A Ø60 shaft enters our robot's vacuum through a magnetic fluid seal: a ring magnet between two equal pole rings, which hold rings of fluid against the shaft. Please design the pole ring.

Take its magnet face as datum. The magnet is 63 bore, 74.8 outside and 5 thick. The shaft is of 17-4PH, which is magnetic. The housing is of 304 stainless steel, which is not magnetic, and has a Ø75 bore. At 10 mm from the magnet, one ring rests on a housing shoulder that is open inside Ø73. The other ends 0.1 short of a 60 x 78 ball bearing, whose inner ring turns with the shaft.

No gas may pass between ring and housing either; a 1.5 mm O-ring cord is available. The pair must hold 1 bar, with the shaft turning at up to 180°/s, at up to 80 °C and 1e-7 mbar. We need 600 a year.

The ring has two jobs: to lead the magnet's flux to the shaft, and to close the bore round itself. 17-4PH is magnetic and resists corrosion. The ring is turned from bar, then ground on rim and tips.

Five tips, each 0.5 wide at 1.5 pitch, concentrate the flux and hold one ring of fluid each. The pair has ten, so each bears about 0.1 bar. I estimate that the seal holds 2.5 bar, still to be tested. The tips' bore is 60.1, a gap of 0.05 to the shaft. The grooves between them are 1 deep.

The rim is only 0.01 smaller than the housing's bore, so at 20 °C it can shift the tips by 0.005 at most, a tenth of the gap. By 80 °C the housing's bore has grown 0.03 more than the ring, and the shift can reach 0.02. The tips then still clear the shaft by 0.03, but the seal must be tested at that heat too. As the housing is not magnetic, the ring can sit straight in it.

The O-ring's groove has a floor of Ø72.72, which squeezes the 1.5 cord by 24%. The end face is cut back 1 mm inside Ø73, which keeps it clear of the bearing's turning ring.

The part in build123d (millimetres):

```python
"""Outer pole ring. Sits straight in the housing, which is not magnetic."""

from collections import namedtuple
from build123d import *

SNUG = 0.01
EDGE = 0.3
SQUEEZE = 0.24  # of an O-ring's cord
Bearing = namedtuple("Bearing", "bore outside width")
B6812, B6808, B6804, B6902, B6805, B7001, CROSSED = (Bearing(*b) for b in ((60, 78, 10), (40, 52, 7), (20, 32, 7), (15, 28, 7), (25, 37, 7), (12, 28, 8), (50, 66, 8)))
POLE_H = 10
SEAL_GAP = 0.05
POLE_CORD = 1.5
POLE_TIPS, TIP_PITCH, TIP_W, TIP_DEPTH, POLE_GROOVE = 5, 1.5, 0.5, 1, 2.1
TIP_LEVELS = [TIP_PITCH * (n + 1) for n in range(POLE_TIPS)]
POLE_SEATS = (75, B6808.outside, B6804.outside)


def profile(*points):
    """Half the section of a turned piece, from diameters and heights; a third number chamfers that corner."""
    tips, line = [Vector(d / 2, 0, z) for d, z, *_ in points], []
    for point, before, tip, after in zip(points, tips[-1:] + tips, tips, tips[1:] + tips):
        line += [tip + (other - tip).normalized() * point[2] for other in (before, after)] if point[2:] else [tip]
    return Face(Wire.make_polygon(line))


def tube(bore, outside, low, high):
    return profile((bore, low), (outside, low), (outside, high), (bore, high))


def shoulders(bearing):
    """Diameters of a shaft's and a housing's shoulder that each touch one ring only."""
    step = round((bearing.outside - bearing.bore) * 0.28)
    return bearing.bore + step, bearing.outside - step


def pole_groove(seat):
    """For the O-ring round the pole ring: its floor's diameter, from, to."""
    return seat - 2 * POLE_CORD * (1 - SQUEEZE), (POLE_H - POLE_GROOVE) / 2, (POLE_H + POLE_GROOVE) / 2


def pole_bore(b, high):
    """From the top down: five tips that hold rings of magnetic fluid against the shaft. The face at z = 0 lies on the magnet."""
    tip, half = b.bore + 2 * SEAL_GAP, TIP_W / 2
    root = tip + 2 * TIP_DEPTH
    return [(root, high), *[point for z in reversed(TIP_LEVELS) for point in ((root, z + half), (tip, z + half), (tip, z - half), (root, z - half))], (root, 0)]


rim, lip, (floor, low, high) = POLE_SEATS[0] - SNUG, shoulders(B6812)[1], pole_groove(POLE_SEATS[0])
with BuildPart() as part:
    revolve(profile((rim, 0, EDGE), (rim, POLE_H, EDGE), (lip, POLE_H), (lip, POLE_H - 1), *pole_bore(B6812, POLE_H - 1)))
    revolve(tube(floor, POLE_SEATS[0], low, high), mode=Mode.SUBTRACT)

result = part.part
```
